The rider of a simulator looks at a display that hangs outside the cabin's front wall. This panel closes the wall's upper part around the view.

Datum: the display's middle; y across, z up.
- Display: 880 x 490 mm, its picture 850 x 460. Foam tape 15 mm wide runs round its rim and presses on the panel, squeezed from 4 to 3 mm.
- Up to 15 mm of picture may be hidden at each edge; the rim must not show.
- Frame behind, which also carries the display: free opening 1,000 wide, from z = -260 to 250.
- M5 screws into the frame at z = 280, y = ±200 and ±470; and at z = -275, y = 0 and ±280.
- The screws at z = 280, y = ±200 also hold the display's two steel hangers, and those at z = -275 three steel stays that bear the hangers' feet. All five lie on the panel's outside and are clamped to the frame through it.
- Neighbours: side walls' planes at y = ±560, roof at z = 310, lower panel's edge at z = -290.5.
- Hands touch its edges. 12 a year.

The frame carries the display, by hangers and stays that are clamped over this panel. So the panel closes the wall, gives the foam a flat face and must not creep under the screws, as a plastic sheet would. Laser-cut DC01 sheet of 1.5 mm does that at about 3.5 kg, and it needs no bends.

It is 1,110 x 594 mm. That leaves 5 mm to each side wall's plane, 5.5 mm under the roof and 1 mm to the panel below, so sheets that are slightly off do not collide.

The window is 830 x 440 mm. It covers the display's rim by 25 mm all round: 15 mm for the tape, and 10 mm more so that the tape stays out of sight. This hides 10 mm of picture at each edge. The window also lies inside the frame's opening, with at least 30 mm to spare, so no tube shows.

Seven 5.5 mm holes take the screws. The program draws all edges square. After cutting, those of the rim and the window are broken by 0.3 mm from both sides for the hands, and the sheet is then powder coated.

The part in CadQuery (millimetres):

```python
"""Window panel. The origin is the middle of the sheet's inner face, 7.5 above the display's middle; x is across, y up and z outward. Edges are drawn square."""

import cadquery as cq

CLEAR = {3: 3.4, 4: 4.5, 5: 5.5, 6: 6.6, 8: 9, 10: 11, 12: 13.5, 16: 18}
CAB_HALF, CAB_TOP = 560, 2600
POST = 60
PANEL_T = 1.5
END_Z = 2290
END_VESA = (400, 200)
END_RAIL_Z, WINDOW = 2000, (830, 440)
STAY_SCREWS = (25, 55, 115)
STAY_YS = (-280, 0, 280)
LEDGE_Z = END_RAIL_Z + 40
HEAD_Z, HEAD_SCREWS = CAB_TOP - POST / 2, (-470, -END_VESA[0] / 2, END_VESA[0] / 2, 470)
BROW_Z1 = CAB_TOP - 5

WIDTH, HEIGHT = 2 * CAB_HALF - 10, BROW_Z1 - END_RAIL_Z - 1
MIDDLE_Z = (BROW_Z1 + END_RAIL_Z) / 2  # height of the sheet's middle in the cab

BROW_SCREWS = [(-y, HEAD_Z - MIDDLE_Z) for y in HEAD_SCREWS]
LEDGE_STAY_SCREWS = [(-y, LEDGE_Z - STAY_SCREWS[0] - MIDDLE_Z) for y in STAY_YS]

window = (
    cq.Workplane("XY", origin=(0, END_Z - MIDDLE_Z, 0))
    .rect(*WINDOW)
    .extrude(PANEL_T)
    .edges("|Z")
    .fillet(6)
)

sheet = (
    cq.Workplane("XY")
    .rect(WIDTH, HEIGHT)
    .extrude(PANEL_T)
    .edges("|Z")
    .fillet(4)
    .cut(window)
)

screw_holes = (
    cq.Workplane("XY")
    .pushPoints(BROW_SCREWS + LEDGE_STAY_SCREWS)
    .circle(CLEAR[5] / 2)
    .extrude(PANEL_T)
)

result = sheet.cut(screw_holes)
```
